- Carries a floor-code camera at the middle of a vehicle, and a bed of cables over two sprung wheel motors.
- Datum: the camera's top face, on its axis; x forward, y left, z up.
- Camera: 110 g, 44 mm square, four M3 threads at (±16, ±16).
- Supports: four M4 pillars at (±38, ±100), tops at z 0.
- Motor flanges below: 80 mm across, from y ±112 outward; they rise to z −6 in a shock.
- Battery behind: front face at x −56. Its plugs, at y −80 and y 69, are up to 16 wide and reach x −47 at height z 0. Their cables turn up just ahead of them.
- Lid above: z 19.
- Cables: about 0.5 kg, loose, and they must not slide off sideways on to the motors.
- Shocks up to 2 g; indoors.
- 400 a year.

This is a shelf with a light load: camera and cables come to about 0.6 kg, or 12 N at 2 g. A 2 mm sheet of 5052-H32 is ample, and it folds without cracking at a 2 mm inside radius.

The shelf is 90 mm long and 246 wide. It runs past the pillars to cover the inner edges of the motor flanges, which stay 6 mm below it at full rise. Its two outer edges are folded up to 10 mm. These lips keep the cables from sliding off towards the moving arms, and they stiffen the edges. They end 9 mm under the lid.

Two notches, 30 wide and 25 deep, are cut in the rear edge at y ±75. Both battery plugs face them, so the cables can turn up ahead of the plugs without rubbing on sheet.

All holes are plain clearance holes, 4.5 and 3.4 mm, so the laser finishes everything flat before two bends.

The part in build123d (millimetres):

```python
"""Reader bracket. A shelf across both motors: the code reader hangs under it, and the looms lie on it inside its lips."""

from build123d import *

CLEAR = {2.5: 2.9, 3: 3.4, 4: 4.5, 5: 5.5, 6: 6.6}
SHEET, BEND_R = 2, 2  # folded brackets
READER_SCREW = 16
READER_BRACKET_W, READER_HALF, READER_LIP, READER_FOOT_X, READER_FOOT_Y = 90, 121, 10, 38, 100
READER_NOTCH_Y, READER_NOTCH = 75, (25, 30, 4)  # room for the battery's plugs


def four(x, y):
    """The corners of a centred rectangle."""
    return [(x, y), (-x, y), (-x, -y), (x, -y)]


def folded(plane, points, t, r):
    """The section of a sheet of thickness t whose middle runs through points, with inside radius r."""
    way = [(Vector(b) - Vector(a)).normalized() for a, b in zip(points, points[1:])]
    left = [Vector(-w.Y, w.X) for w in way]
    out = [left[0], *((a + b) / (1 + a.dot(b)) for a, b in zip(left, left[1:])), left[-1]]
    sides = {s: [Vector(p) + o * (s * t / 2) for p, o in zip(points, out)] for s in (1, -1)}
    with BuildSketch(plane) as section:
        with BuildLine():
            Polyline(sides[1] + sides[-1][::-1], close=True)
        make_face()
        for k, (a, b) in enumerate(zip(way, way[1:]), 1):
            for s in (1, -1):
                fillet(section.vertices().sort_by_distance(sides[s][k])[0], r if s * a.cross(b).Z > 0 else r + t)
    return section.sketch


SIDES = (1, -1)  # left, right; front, rear
READER_FOOT_AT = four(READER_FOOT_X, READER_FOOT_Y)

lip, (depth, width, r) = READER_HALF + SHEET / 2, READER_NOTCH
with BuildPart() as bracket:
    extrude(folded(Plane.YZ, [(-lip, READER_LIP), (-lip, SHEET / 2), (lip, SHEET / 2), (lip, READER_LIP)], SHEET, BEND_R), READER_BRACKET_W / 2, both=True)
    with BuildSketch():
        with Locations(*[(-READER_BRACKET_W / 2, side * READER_NOTCH_Y) for side in SIDES]):
            RectangleRounded(2 * depth, width, r)
    extrude(amount=SHEET, mode=Mode.SUBTRACT)
    with Locations(*READER_FOOT_AT):
        Hole(CLEAR[4] / 2)
    with Locations(*four(READER_SCREW, READER_SCREW)):
        Hole(CLEAR[3] / 2)

result = bracket.part
```
